A treatment machine stands in a concrete floor recess. This plate is its lowest member and ties a couch turntable to the machine's stand. Datum: turntable axis, y toward the stand.

- Bearing pad, 437 mm outer radius, welded on top; 18 M20 screws on 405 mm radius every 20°, the first 10° off the y axis.
- A round wall, 658 mm outer radius, is welded on top.
- Two upright webs, outer faces at x ±420, run from y 1,000 to 2,085.
- Gearmotor: four M12 screws at x ±70, y 788.5 and 1,008.5.
- Cables in a bundle 30 mm wide come down at y 1,700, run under the bearing and coil round the axis to 205 mm radius.
- Load: 6,700 kg through the webs; 8 kN of couch, 1.3 m off the axis.
- The concrete is rough; the plate must be set level and held down.
- 100 a year.

The plate has to hold bearing and stand in one plane on rough concrete, so it is levelled first and grouted afterwards. I cut it from 25 mm S235, which welds well and gives the M20 bearing screws enough thread without nuts underneath.

A disc of 690 mm radius leaves 32 mm outside the wall for its weld. A tail 900 mm wide does the same for the webs, with 30 mm a side.

Six tapped M20 holes take levelling screws, at x ±350 and y -470, 1,100 and 1,990. A 22 mm anchor hole lies 55 mm from each, so the anchor pulls down close to where the plate is propped.

The cables lie within the plate's thickness. A 60 mm slot brings them under the bearing, 30 mm clear of the nearest screw hole on each side, into a central opening of 250 mm radius. The window in the tail, 600 mm wide, lets them come down from the stand and saves about 100 kg.

The part in build123d (millimetres):

```python
"""Base plate. It is levelled on six screws, anchored beside each and grouted. The duct leads the couch's cables under the bearing. The turntable's drive stands on its tail, under a hatch in the building's floor"""

import functools
import math
from collections import namedtuple
from dataclasses import dataclass, replace
from build123d import *

Y = Vector(0, 1, 0)
Z = Vector(0, 0, 1)
CAP, BUTTON, FLUSH, GRUB, STUD, WOOD, DOWEL, STANDOFF = "ISO4762", "ISO7380", "ISO10642", "ISO4026", "ROD", "WOOD", "ISO2338", "male-female hexagon standoff"
PITCH = {3: 0.5, 4: 0.7, 5: 0.8, 6: 1, 8: 1.25, 10: 1.5, 12: 1.75, 16: 2, 20: 2.5}
CAP_HEAD = {3: 5.5, 4: 7, 5: 8.5, 6: 10, 8: 13, 10: 16, 12: 18, 16: 24, 20: 30}
BUTTON_HEAD = {3: 5.7, 4: 7.6, 5: 9.5, 6: 10.5, 8: 14, 10: 17.5}
STANDOFF_STUB = {3: 6, 5: 8, 6: 10}
Slewing = namedtuple("Slewing", "bore outside height step inner_circle outer_circle holes")
MAIN_RING = Slewing(640, 860, 62, 6, 345, 405, 18)
SEAT_DEPTH = 3
SEAT_RING_T = 8
SEAT_LIFT = SEAT_RING_T - SEAT_DEPTH
CHAIN_PITCH = 19.05
CHAIN_LINKS = 192
WHEEL_TEETH = 160
SPROCKET_TEETH = 15
MOTOR_PLATE_T = 12
MOTOR_FEET_X = (-95, 125)
MOTOR_FEET_Y = 70
POST_L = 105
PIT_Z, BASE_T, BASE_R, BASE_HALF, BASE_DUCT = -288, 25, 690, 450, 60
WEB_Y = 1000
DECK_BORE_R = 250
LEVELLING_AT = ((350, -470), (350, 1100), (350, 1990))
ANCHOR_D = 22
ANCHOR_OFFSET = 55
PLINTH_Y = (1455, 2105)


def level(z):
    return Plane.XY.offset(z)


def rod(at, way, d, length):
    return Solid.make_cylinder(d / 2, length, Plane(Vector(at), z_dir=way))


def polar(r, angle):
    return r * math.cos(math.radians(angle)), r * math.sin(math.radians(angle))


def ring(r, count, start=0):
    return [polar(r, start + 360 * k / count) for k in range(count)]


def grid(us, vs):
    return [(u, v) for u in us for v in vs]


def pair(half, middle=0):
    return middle - half, middle + half


def bend_at(a, b, c, r):
    """Four points on the arc of radius r that rounds the corner b."""
    u, v = (a - b).normalized(), (c - b).normalized()
    half = math.acos(u.dot(v)) / 2
    centre, start = b + (u + v).normalized() * (r / math.sin(half)), b + u * (r / math.tan(half))
    sweep = math.copysign(180 - 2 * math.degrees(half), v.cross(u).Z)
    return [centre + (start - centre).rotate(Axis.Z, sweep * k / 3) for k in range(4)]


def runs_of(points, wall=0, closed=False):
    """Straights (two points) and arcs (four) of the line through (u, v, corner radius), moved to its left by wall."""
    ps, n = [Vector(p[0], p[1]) for p in points], len(points)
    normals = [Z.cross(ps[(k + 1) % n] - ps[k]).normalized() for k in range(n if closed else n - 1)]
    sides = [(normals[k - 1], normals[k]) if closed else (normals[max(k - 1, 0)], normals[min(k, n - 2)]) for k in range(n)]
    ps = [p + (a + b) * (wall / (1 + a.dot(b))) for p, (a, b) in zip(ps, sides)]
    corners = [bend_at(ps[k - 1], ps[k], ps[(k + 1) % n], points[k][2] - math.copysign(wall, a.cross(b).Z)) if points[k][2:] and points[k][2] else [ps[k]] for k, (a, b) in enumerate(sides)]
    runs = []
    for k, corner in enumerate(corners):
        runs += [corner] * (len(corner) > 1)
        if (closed or k < n - 1) and (corner[-1] - corners[(k + 1) % n][0]).length > 1e-6:
            runs.append([corner[-1], corners[(k + 1) % n][0]])
    return runs


def edges_of(runs):
    return [Edge.make_line(*r) if len(r) == 2 else Edge.make_three_point_arc(r[0], r[1], r[3]) for r in runs]


def outline(points):
    """The face inside the corners (u, v) or (u, v, radius)."""
    face = Face(Wire(edges_of(runs_of(points, closed=True))))
    return face if face.normal_at().Z > 0 else -face


def rect(us, vs, r=0):
    return outline([(us[0], vs[0], r), (us[1], vs[0], r), (us[1], vs[1], r), (us[0], vs[1], r)])


def turned(points, angle=360):
    """The body that the outline of (r, z, corner radius) sweeps about z."""
    return Solid.revolve(Plane.XZ * outline(points), angle, Axis.Z)


@dataclass(frozen=True)
class Screws:
    """Like screws. A seat is the point under a head and the way out of the work; grip is what the shank passes before its thread bites."""

    kind: str
    d: int
    length: int
    grip: float
    seats: tuple

    def __add__(self, other):
        return replace(self, seats=self.seats + other.seats)

    def at(self, *frames):
        return replace(self, seats=tuple(((f * Pos(p)).position, (f * Pos(out)).position - f.position) for f in frames for p, out in self.seats))

    def within(self, frame):
        return self.at(frame.inverse())

    def both_sides(self):
        return self + replace(self, seats=tuple((Vector(-p.X, p.Y, p.Z), Vector(-out.X, out.Y, out.Z)) for p, out in self.seats))

    def topped(self, kind, length, grip):
        """The screws that go into these standoffs."""
        return Screws(kind, self.d, length, grip, tuple((p + out * (self.length + grip), out) for p, out in self.seats))

    @property
    def places(self):
        return [Plane(p, z_dir=out).location for p, out in self.seats]

    @property
    def nuts(self):
        """Where nuts stand, on the far side of the grip."""
        return [Plane(p - out * self.grip, z_dir=-out).location for p, out in self.seats]

    @property
    def name(self):
        return f"{self.kind} {'M' * (self.kind not in (WOOD, DOWEL))}{self.d}x{self.length}"

    @property
    def thread_end(self):
        return (STANDOFF_STUB[self.d] if self.kind == STANDOFF else self.length) + 2 * PITCH[self.d]

    @property
    def screw(self):
        return fastener(self.kind, self.d, self.length)


def screws(kind, d, length, grip, plane, points, out=1):
    """Heads on these points of a plane; with out = -1 they lie on its far side."""
    return Screws(kind, d, length, grip, tuple((plane.from_local_coords(p), plane.z_dir * out) for p in points))


def tap(*sets, through=0):
    """Tapped holes, drilled two pitches past the thread, or tapped right through a wall of that thickness."""
    for s in sets:
        r, core, end = s.d / 2, (s.d - PITCH[s.d]) / 2, s.thread_end
        floor = [(0, -s.grip - through - 1), (r, -s.grip - through - 1)] if through else [(0, -end - 2 * PITCH[s.d]), (core, -end - 2 * PITCH[s.d]), (core, -end), (r, -end)]
        hole = turned([*floor, (r, 1 - s.grip), (0, 1 - s.grip)])
        add([at * hole for at in s.places], mode=Mode.SUBTRACT)


@functools.cache
def fastener(kind, d, length):
    r = d / 2
    tip = [(0, -length), (r - 0.5, -length), (r, 0.5 - length)]
    with BuildPart() as screw:
        if kind == STANDOFF:
            with BuildSketch():
                RegularPolygon(CAP_HEAD[d] / 2, 6, major_radius=False)
            extrude(amount=length)
            add(rod((0, 0, 0), -Z, d, STANDOFF_STUB[d]))
            add(rod((0, 0, length), -Z, d, min(length - 2, 2.5 * d)), mode=Mode.SUBTRACT)
            return screw.part
        if kind == DOWEL:
            add(rod((0, 0, 0), Z, d, length))
            chamfer(screw.edges().filter_by(GeomType.CIRCLE), d / 10)
            return screw.part
        if kind == CAP:
            head = [(r, 0), (CAP_HEAD[d] / 2, 0), (CAP_HEAD[d] / 2, 0.9 * d), (CAP_HEAD[d] / 2 - 0.1 * d, d), (0, d)]
        elif kind == BUTTON:
            head = [(r, 0), (BUTTON_HEAD[d] / 2, 0), (BUTTON_HEAD[d] / 2, 0.1 * d), (0.7 * d, 0.38 * d), (0.4 * d, 0.55 * d), (0, 0.55 * d)]
        else:
            rim = {FLUSH: 1.12 * d, WOOD: d}.get(kind, r)
            head = [(r, r - rim)] * (rim > r) + [(rim, 0), (0, 0)]
        add(turned(tip + head))
        if kind != STUD:
            with BuildSketch(level(head[-1][1])):
                RegularPolygon((0.4 if kind == CAP else 0.28) * d, 6, major_radius=False)
            extrude(amount=-0.45 * d, mode=Mode.SUBTRACT)
    return screw.part


def frame(origin, x, z):
    return Plane(Vector(origin), x_dir=x, z_dir=z).location


def chain_centres():
    """The distance between the sprockets that takes up the chain's links, and the slope of its runs."""
    distance = 800
    for _ in range(20):
        slope = math.asin((WHEEL_R - SPROCKET_R) / distance)
        distance = (CHAIN_LINKS - WHEEL_TEETH * (0.5 + slope / math.pi) - SPROCKET_TEETH * (0.5 - slope / math.pi)) * CHAIN_PITCH / 2 / math.cos(slope) * 0.5 + distance * 0.5
    return distance, math.degrees(slope)


WHEEL_R, SPROCKET_R = [CHAIN_PITCH / 2 / math.sin(math.pi / n) for n in (WHEEL_TEETH, SPROCKET_TEETH)]
CENTRES, CHAIN_SLOPE = chain_centres()
TABLE_DRIVE = frame((0, 0, PIT_Z + SEAT_LIFT), Y, Z)
TABLE_MOTOR = TABLE_DRIVE * Pos(CENTRES, 0, POST_L + MOTOR_PLATE_T - SEAT_LIFT) * Rot(180, 0, 0)
OUTER_SEAT = MAIN_RING.height - MAIN_RING.step - 22
RING_SCREWS = screws(CAP, 20, 65, OUTER_SEAT + SEAT_LIFT, level(OUTER_SEAT), ring(MAIN_RING.outer_circle, MAIN_RING.holes, 10))
TABLE_RING_SCREWS = replace(RING_SCREWS, length=60).at(TABLE_DRIVE)
MOTOR_FEET = grid(MOTOR_FEET_X, pair(MOTOR_FEET_Y))
TABLE_MOTOR_SCREWS = screws(CAP, 12, 140, MOTOR_PLATE_T + POST_L, level(0), MOTOR_FEET, -1).at(TABLE_MOTOR)
LEVELLING_SCREWS = screws(GRUB, 20, 2 * BASE_T, BASE_T, level(PIT_Z + BASE_T), LEVELLING_AT).both_sides()

with BuildPart() as plate:
    with BuildSketch(level(PIT_Z - BASE_T)):
        Circle(BASE_R)
        add(rect(pair(BASE_HALF), (0, PLINTH_Y[1]), 30))
        Circle(DECK_BORE_R, mode=Mode.SUBTRACT)
        add([rect(pair(BASE_DUCT / 2), (0, WEB_Y + 100)), rect(pair(BASE_HALF - 150), (WEB_Y + 50, PLINTH_Y[1] - 150), 60)], mode=Mode.SUBTRACT)
        with Locations([(p.X, p.Y + ANCHOR_OFFSET) for p, _ in LEVELLING_SCREWS.seats]):
            Circle(ANCHOR_D / 2, mode=Mode.SUBTRACT)
    extrude(amount=BASE_T)
    tap(TABLE_RING_SCREWS, TABLE_MOTOR_SCREWS, LEVELLING_SCREWS, through=BASE_T)

result = plate.part
```
